The driven shaft of a chemical pump is hollow and open at its outer end. Something has to close it and support its thin wall where a set screw presses.

- Shaft: polypropylene. Its bore is 14 mm at the end face, narrows by 0.6° a side and is 54 mm deep.
- Set screw: M8 with a 5.5 mm tip, pressing radially 15.5 mm below the end face, in an indent 8 mm wide. Only about 1 mm of shaft wall is left there.
- The closure must be permanent and keep splashed acid or alkali out of the bore, at up to 50 °C.
- Nothing may stand above the end face.
- Quantity: 5,000 a year.

To weld to the shaft, the plug has to be the same polymer, so it is moulded in PP. It has the bore's own taper, and wedges as it goes in. Moulded to the bore's size all the way up, it would only touch the bore, with nothing to melt for a tight joint. So its outermost 4 mm are larger by 0.25 mm a side, 14.5 mm across at the face, for an ultrasonic shear joint. The plug stands about 4 mm out of the bore until it is welded down flush, and any flash is trimmed off the end face.

The screw's indent covers 11.5 to 19.5 mm below the face. A length of 24 mm backs all of it. A 6 mm core from the inner end avoids a thick lump that would sink, yet leaves about 4 mm of wall behind the screw. The closed end is 2.7 mm thick under the dimple.

The dimple in the outer face is 6 mm wide and 1 mm deep. The mould feeds the plug there, so the gate stays off the welded sides, and what remains of the sprue is drilled out below the end face.

The model, in CadQuery:

```python
"""Shaft plug. Its dimpled face is at z = 0. It wedges in the shaft's core, and backs the set screw's seat."""

from math import radians, tan
import cadquery as cq

DRAFT = 0.6
SLOPE = tan(radians(DRAFT))
ROTOR_WALL = 2.7
SHAFT_CORE = 14
PLUG_L, PLUG_CORE, DIMPLE_D, DIMPLE_DEPTH = 24, 6, 6, 1  # a welded plug closes the cored shaft
WELD_L, WELD_STOCK = 4, 0.25  # the outermost length is larger a side, and melts in the shear joint


r, core, floor = SHAFT_CORE / 2, PLUG_CORE / 2, -DIMPLE_DEPTH - ROTOR_WALL
plug = (
    cq.Workplane("XZ")
    .polyline([
        (0, -DIMPLE_DEPTH),
        (DIMPLE_D / 2, 0),
        (r + WELD_STOCK, 0),
        (r + WELD_STOCK - WELD_L * SLOPE, -WELD_L),
        (r - WELD_L * SLOPE, -WELD_L),
        (r - PLUG_L * SLOPE, -PLUG_L),
        (core, -PLUG_L),
        (core - (PLUG_L + floor) * SLOPE, floor),
        (0, floor),
    ])
    .close()
    .revolve(360, (0, 0), (0, 1))
)

result = plug
```
